Design the spindle that carries a door handle's turn down to a gear sector inside a switch box. Heights are from the underside of the drive's top plate.

- The sector, 4 thick, hangs with its top 0.5 below the datum. Its hole is an 8.2 square with the corners rounded to 9.7 across, and it is welded from below.
- A hub with an 8.1 square bore turns in the plate. A 3 mm spring pin joins it to the spindle at 16.5 up.
- A 4 x 20 spring pin at 114 up, square to the hub's pin, engages the handle's coupling. Inside the coupling, a screw head ends the free room 8.8 above that pin.

The door brings the coupling down in an arc, so it may arrive slightly off-line. Worst torque is 11.25 N·m, with the sector jammed. Indoor use; 3,000 a year.

Both neighbours want a square, so the spindle is bright 8 mm square bar in S355, sawn to 127 mm. Only its ends are turned, and it is zinc plated once the sector is on.

The lower 6 mm is turned to 9.5 across the corners. That leaves a tenon for the sector and four small shoulders that set its height. The tenon stands 2 mm out below the sector, which gives the weld a corner.

The tip is turned to a 45° point, 6 mm across at its end, so that the descending coupling slides over it. It ends 6.5 mm above the cross pin, 2.3 mm short of the coupling's screw head.

Two holes, 3 and 4 mm, are drilled square to each other. The 3 mm hole is the weak section, as the full torque passes it. Each of the two 2.5 x 8 mm strips beside it carries 11.25 N·m / 5.5 mm = 2.05 kN, or 102 MPa in shear. Over the 114 mm to the sector the bar twists 1.6° at full torque.

CAD program (CadQuery, mm):

```python
"""Shaft. Pinned to the hub; the sector sits on its tenon, against the shoulders that the bar's corners leave."""

import cadquery as cq

WALL_H = 218
BACK_T = 2
BACK = 54  # rear of the box's back plate, from the box's own zero
FLOOR = BACK + BACK_T
TOP = FLOOR + WALL_H
DOOR_DEPTH = 22
DOOR_TOP = TOP + DOOR_DEPTH  # outer face of the shut door
SKIN = 3
CATCH_T = 2
SUPPORT_H = 12
BREAKER_Z = FLOOR + SUPPORT_H
RIB_H = 81
FRAME_H = 46
FRAME_T = 2.5
FRAME_Z = BREAKER_Z + RIB_H + FRAME_H - FRAME_T  # underside of the top plate
FLOAT = 0.5
SHAFT = 8
HUB_PIN_D = 3
HUB_PIN_Z = 14
TENON_D = 9.5
PIN_D = 4
PIN_GAP = 3.5
PIN_Z = DOOR_TOP + SKIN + CATCH_T + PIN_GAP + PIN_D / 2 - FRAME_Z
SHAFT_TIP, SHAFT_L, TIP_D = PIN_Z + 6.5, 127, 6

bar = cq.Workplane("XY", origin=(0, 0, SHAFT_TIP - SHAFT_L)).rect(SHAFT, SHAFT).extrude(SHAFT_L)
cone = cq.Solid.makeCone(
    TIP_D / 2 + SHAFT_L, TIP_D / 2, SHAFT_L, pnt=cq.Vector(0, 0, SHAFT_TIP - SHAFT_L)
)  # lead-in

pin = cq.Workplane("XZ", origin=(0, 0, PIN_Z)).circle(PIN_D / 2).extrude(SHAFT, both=True)
hub_pin = (
    cq.Workplane("YZ", origin=(0, 0, FRAME_T + HUB_PIN_Z))
    .circle(HUB_PIN_D / 2)
    .extrude(SHAFT, both=True)
)
around_tenon = (
    cq.Workplane("XY", origin=(0, 0, -FLOAT))
    .circle(SHAFT)
    .circle(TENON_D / 2)
    .extrude(-(SHAFT_L - SHAFT_TIP))
)

result = bar.intersect(cq.Workplane(obj=cone)).cut(pin).cut(hub_pin).cut(around_tenon)
```
